When two people carry a full battery box on stairs, each folding handle pulls up with 620 N at a grip 53 mm out from the case wall, and the wall, 1.5 mm of steel, needs a reinforcement inside that takes the handle's screws. Measured from the handle's centre, four M5 screws sit at ±26 along the wall and ±7.5 up, and the handle's base plate, 3 thick, reaches 18 up and down. A channel welded to the wall covers the place from inside, 33 high between its flanges and 28 deep, so nobody can reach in with a spanner afterwards; 8,000 reinforcements a year are needed.

The grip stands well out from the wall, so the handle tries to tip about the upper edge of its base plate. The moment is 620 × 53 = 32.9 N·m, and each lower screw is pulled with 32,900 × 25.5 / (2 × (25.5² + 10.5²)) = 550 N.

The wall alone would give an M5 thread less than two turns, and loose nuts can't be held inside the closed channel. A tapped plate solves both. It is laser cut from 4 mm S355, which gives five turns, and is spot welded to the wall before the channel covers it. The screws pull it against the wall, so the welds only keep it in place.

The plate is 30 mm high. It fits between the channel's flanges with 1.5 mm on each side, and so brings the pull close to where they are welded to the wall. Its 116 mm length spreads the load well past the screws, which are 52 mm apart.

The part in FreeCAD (millimetres):

```python
"""Handle doubler. Takes a handle's screws inside the rail, and leads their pull to the rail's flanges."""

import FreeCAD as App
import Part
from FreeCAD import Vector

SHEET = 1.5
HEAVY_T = 4
RAIL_H = 36
HANDLE_HOLES = [(x, z) for x in (-26, 26) for z in (-7.5, 7.5)]
BAIL_W = 116
CUT_R = 3


def cut_sheet(length, width, t):
    sheet = Part.makeBox(length, width, t, Vector(-length / 2, -width / 2, 0))
    corners = [e for e in sheet.Edges if e.BoundBox.ZLength > t / 2]
    return sheet.makeFillet(CUT_R, corners)


doubler = cut_sheet(BAIL_W, RAIL_H - 4 * SHEET, HEAVY_T)
holes = [Part.makeCylinder(2.5, HEAVY_T + 2, Vector(x, z, -1)) for x, z in HANDLE_HOLES]
doubler = doubler.cut(holes)

result = doubler
Part.show(result)
```
